Each of a motor's twelve stator slots needs insulation between its iron and the coils wound into it. The winding runs at 230 V from an inverter, class F.

Distances are from the motor's axis. The slot lies between two teeth, 30° apart, each 8 mm wide with parallel sides. Its floor is flat, 40.5 mm out, and meets the teeth in 1 mm radii. Towards the axis the tooth shoes begin 26.9 mm out, measured along the tooth, with 0.3 mm corner radii. The coils begin 29.6 mm out. After winding, a plastic wedge is pushed in along the slot between shoes and coils; it covers the iron of the shoes, and fits between the sides of the insulation.

The iron is 60 mm long. A 2.5 mm insulating plate lies on each end, with openings of the same shape. The piece goes in along the slot before winding, and must leave as much room for copper as it can. 24,000 a year.

Thin, tough and foldable: that points to a class F polyester laminate. It is cut flat on a steel-rule die, and both legs are folded hot over a form so that they stay against the teeth.

At 0.3 mm the film takes little of the slot from the copper. The folds have a 1 mm outer radius to match the corners of the floor, so the liner lies home.

The legs stop 27.2 mm from the axis, just where the 0.3 mm corner radius at the shoe ends; any longer and they would ride up on it. That leaves 2.4 mm of film beyond the innermost wire.

The length is 65 mm. It stands 2.5 mm out of the iron at each end and finishes flush with the end plates, so no wire can reach the sharp edge of the pack.

CAD program (build123d, mm):

```python
"""Slot liner."""

import math
from build123d import *

SLOTS = 12
SHEETS = 120
SHEET_T = 0.5
TOOTH_W = 8
SLOT_FLOOR = 40.5
SLOT_R = 1
LINER_T, LINER_PROUD, LINER_EDGE = 0.3, 2.5, 27.2
STACK = SHEETS * SHEET_T
HALF_SLOT = math.pi / SLOTS


def rounded_polygon(corners):
    with BuildSketch() as polygon:
        Polygon(*[c[:2] for c in corners], align=None)
        for x, y, radius in corners:
            if radius:
                fillet(polygon.vertices().sort_by_distance((x, y, 0))[0], radius)
    return polygon.sketch


def beside_tooth(along, across):
    """A point given along and across a tooth, in the frame of the slot that follows it, which lies along X."""
    return along * math.cos(HALF_SLOT) + across * math.sin(HALF_SLOT), across * math.cos(HALF_SLOT) - along * math.sin(HALF_SLOT)


def both_sides(points):
    return points + [(x, -y, *rest) for x, y, *rest in reversed(points)]


def slot_corner(inset=0):
    """Where the slot's floor meets the tooth, inset from both."""
    across = TOOTH_W / 2 + inset
    return beside_tooth((SLOT_FLOOR - inset - across * math.sin(HALF_SLOT)) / math.cos(HALF_SLOT), across)


LINER_L = STACK + 2 * LINER_PROUD

outside = both_sides([(*beside_tooth(LINER_EDGE, TOOTH_W / 2), 0), (*slot_corner(), SLOT_R)])
inside = both_sides([(*beside_tooth(LINER_EDGE, TOOTH_W / 2 + LINER_T), 0), (*slot_corner(LINER_T), SLOT_R - LINER_T)])
with BuildPart() as liner:
    extrude(rounded_polygon(outside + inside[::-1]), LINER_L, dir=(0, 0, 1))

result = liner.part
```
